This shaft joins the two leg cranks of a walking toy and turns them at 31 rpm with 10 mN·m. From its middle, the cranks' blind bores end 14 mm to either side, and a drive wheel sits 1.0 to 9.6 mm to the right; all three are pushed on by hand, must not slip or lose their angle, and will get bores to suit the shaft. A loose acetal gear with a round 2.08 mm bore runs on it from 0.8 mm right to 5.4 mm left of the middle, at 500 rpm under less than 0.5 N, in dry rooms and sun, and 100,000 shafts are needed a year.

The shaft must drive three pieces by shape and still let a round bore turn on it. A round shaft with flats would need a second operation on each piece. Hexagon wire needs no milling, and it fixes the cranks' angle in steps of 60°.

I take 1.7 mm across flats. The corners then measure 1.96 mm and leave the loose gear 0.12 mm of play. That gear runs on six edges instead of a full cylinder, which I accept at less than 0.5 N.

Treated as a 1.7 mm round bar, the shaft sees 16 × 10 / (π × 1.7³) = 10 MPa in torsion, so steel C45 needs no hardening. Nickel plating keeps rust off.

The length is 28 mm, so both cranks stop against its ends. The ends have 0.2 mm chamfers to start in the bores and spare fingers.

The model, in build123d:

```python
"""Long shaft."""

from math import cos, pi, radians, sin
from build123d import *

VIA = "via"


def polar(start, length, angle):
    return start[0] + length * cos(radians(angle)), start[1] + length * sin(radians(angle))


SHAFT_CHAMFER = 0.2
HEX_AF = 1.7
HEX_LONG = 28


def outline(points):
    """A face from a list of corners and arc points."""
    runs = zip([points[-1], *points], points, [*points[1:], points[0]])
    edges = [Edge.make_three_point_arc(a[:2], b[:2], c[:2]) if b[-1] == VIA else Edge.make_line(b[:2], c[:2]) for a, b, c in runs if c[-1] != VIA]
    with BuildSketch() as sketch:
        make_face(edges)
        for x, y, radius in (p for p in points if len(p) == 3 and p[2] != VIA):
            fillet(sketch.vertices().sort_by_distance((x, y, 0))[0], radius)
    return sketch.face()


def hexagon(across_flats):
    return [polar((0, 0), across_flats / 2 / cos(pi / 6), 30 + 60 * k) for k in range(6)]


length = HEX_LONG

with BuildPart() as shaft:
    extrude(outline(hexagon(HEX_AF)), amount=length / 2, both=True)
    chamfer(shaft.edges().filter_by(Plane.XY), SHAFT_CHAMFER)

result = shaft.part
```
